The panel's front posts are folded from 2 mm sheet and screwed sideways to the side walls, at three places a post. Panels stand post against post in a row at exactly 800 mm, so no screw head may stand out of a post's outer face. Design the piece behind the sheet that gives each screw its seat.

The screw is an M6 with a 90° countersunk head, 13.4 mm across. It enters through a 14 mm hole in the post's side, centred 33 mm behind the post's front face; that side ends at 55 mm. On the wall a threaded standoff, 8.7 mm in diameter, ends 6 mm inside the post's inner face.

The left post carries about 40 kg of doors. In an internal arc the lower door may pull each post forward with an estimated 6.5 kN. The posts are painted, and condensation occurs. We build 1,500 panels a year, so 9,000 pieces.

A countersink for this screw is (13.5 − 6.6) / 2 = 3.45 mm deep, more than the post's 2 mm sheet. The seat therefore goes into a separate pad, welded inside the post. The head then ends level with the pad's face, 2 mm below the post's outside.

The pad is 6 mm thick, which fills the space to the standoff. Tightening the screw can't bend the post's side inward, and 2.55 mm of straight hole remain under the cone.

At 26 mm square it reaches 6 mm past the post's 14 mm hole all round, and stays 9 mm inside the sheet's rear edge. Even if one pad took an arc's whole 6.5 kN, it would hold. Half the countersink's depth doesn't count as bearing length, so the screw would press on the pad with 6,500 / (6 × (6 − 3.45 / 2)) = 253 MPa. That is over the steel's yield of 235, but the wall of a hole 13 mm from the edge may bear 2.5 × 13 / (3 × 6.6) × 360 / 1.25 = 473 MPa, with 360 as the steel's tensile strength.

S235 plate welds well. It is cut by laser, drilled and countersunk, then powder coated together with the post.

The part in CadQuery (millimetres):

```python
"""Post pad."""

import cadquery as cq

CLEAR = {3: 3.2, 4: 4.5, 5: 5.5, 6: 6.6, 8: 9, 10: 11, 12: 13.5, 16: 17.5}
POST_PAD, POST_PAD_T, POST_SINK = 26, 6, 13.5  # the posts' screws are sunk, for a row at a pitch of 800

post_pad = (
    cq.Workplane("XY", origin=(0, 0, -POST_PAD_T))
    .box(POST_PAD, POST_PAD, POST_PAD_T, centered=(True, True, False))
    .edges("|Z")
    .fillet(3)
    .faces(">Z")
    .workplane(origin=(0, 0, 0))
    .cskHole(CLEAR[6], POST_SINK, 90)
)

result = post_pad
```
